The cables of an industrial robot lie in a loose loop inside its hollow cast base and shift a little whenever the robot turns. Something must carry that loop and keep it off the floor.
- It fits from below into a round recess, 495 mm across and 9 mm deep, in the base's underside.
- The recess has four M5 threads on a 481 mm circle, evenly spaced.
- Nothing, screw heads included, may stand below the base's sole.
- It carries up to 5 kg of cable, which slides on it.
- Workshop floor, at times damp.
- It must come off for access before the robot is bolted down.
- 450 a year.

Only a flat surface is needed, so this is a plain disc, laser cut from 2 mm galvanised sheet. The zinc covers both faces on a damp floor without any painting.

At 494 mm across it drops into the 495 mm recess with half a millimetre all round. Four 5.5 mm holes match the M5 threads.

The depth decides the thickness: 2 mm of sheet and a 5 mm screw head use 7 of the 9 mm, so 2 mm stay clear of the floor. Under its own 3 kg and the cables the middle sags by about a millimetre, so the sheet needs no beads or folded rim. I leave the surface closed, since openings would give sliding cables edges to rub on.

The part in CadQuery (millimetres):

```python
"""Cable tray."""

import cadquery as cq

TRAY_D = 494
TRAY_THICK = 2

result = (
    cq.Workplane("XY")
    .circle(TRAY_D / 2)
    .polarArray(481 / 2, 45, 360, 4)
    .circle(2.75)
    .extrude(TRAY_THICK)
)
```
